At each end of a moving gantry, one of these ties the cross beam to two linear guide blocks. Take x from the rail's centre line and y rearward from the beam's front face. The blocks are 42 x 69 mm, centred at y -21 and 51, with M5 threads at ±16, ±16 from their centres. The beam lies on top from y 0 back to 104, with M5 screws from above at x 0, y 14, 50 and 78, and 6 x 20 mm dowels at (-13, 21) and (13, 79). Only one end of the gantry is driven, so a quick stop twists this joint about the vertical with up to 270 Nm. The yearly need is 400.

A flat plate does this job: 43 x 142 mm, just covering both blocks, milled from 6061-T6 and 12 mm thick. Four of the eight block screws lie under the beam, so the heads are sunk 5.5 mm, which leaves 6.5 mm of metal beneath them.

The beam's three M5 screws thread into the plate through its full thickness. They clamp, but the twist must not rely on friction alone. Two dowels set diagonally, 64 mm apart, take 270 / 0.064 = 4.2 kN each. Over a 6 x 10 mm contact that is about 70 MPa, well within what 6061-T6 bears.

The dowel holes end up at 5.98 mm, tight on the pins, so the gantry stays square once set. But the pins are as tight in the beam, and holes finished beforehand in both parts would leave no play for errors of place or for setting the angle. So the plate comes with 5 mm pilot holes, and the beam's designer is asked for the same 5 mm at the same places, as the beam can shift 0.25 mm on its screws in their 5.5 mm holes. Once the gantry stands square and its screws are tight, drill both together to 5.8 mm and ream them to 5.98 mm with a short-lead reamer. The rear guide block lies right under both holes, so stop each tool at the plate's underside and suck out the chips. The surface is anodised.

The part in CadQuery (millimetres):

```python
"""Saddle."""

import cadquery as cq

CLEAR = {2: 2.2, 3: 3.4, 4: 4.5, 5: 5.5, 6: 6.6, 8: 9}
COUNTERBORE = {3: 6.5, 4: 8, 5: 9.5, 6: 11, 8: 14}
DOWEL_PILOT = 5  # drilled to 5.8 and reamed to 5.98 together with the beam, once the gantry is set square
Y_BLOCK_Y, Y_BLOCK_HOLES = (-21, 51), [(x, y) for x in (-16, 16) for y in (-16, 16)]
SADDLE = 12
SADDLE_HALF = 21.5
SADDLE_Y = (-56, 86)
SADDLE_BOLTS, SADDLE_DOWELS = (14, 50, 78), [(-13, 21), (13, 79)]  # the dowels are tight in saddle and beam, and hold the gantry square

result = (
    cq.Workplane("XY", origin=(0, SADDLE_Y[0], 0))
    .box(2 * SADDLE_HALF, SADDLE_Y[1] - SADDLE_Y[0], SADDLE, centered=(True, False, False))
    .faces(">Z")
    .workplane(origin=(0, 0, 0))
    .pushPoints([(x, y + block_y) for block_y in Y_BLOCK_Y for x, y in Y_BLOCK_HOLES])
    .cboreHole(CLEAR[5], COUNTERBORE[5], 5 + 0.5)
    .faces(">Z")
    .workplane(origin=(0, 0, 0))
    .pushPoints([(0, y) for y in SADDLE_BOLTS])
    .hole(5)
    .faces(">Z")
    .workplane(origin=(0, 0, 0))
    .pushPoints(SADDLE_DOWELS)
    .hole(DOWEL_PILOT)
)
```
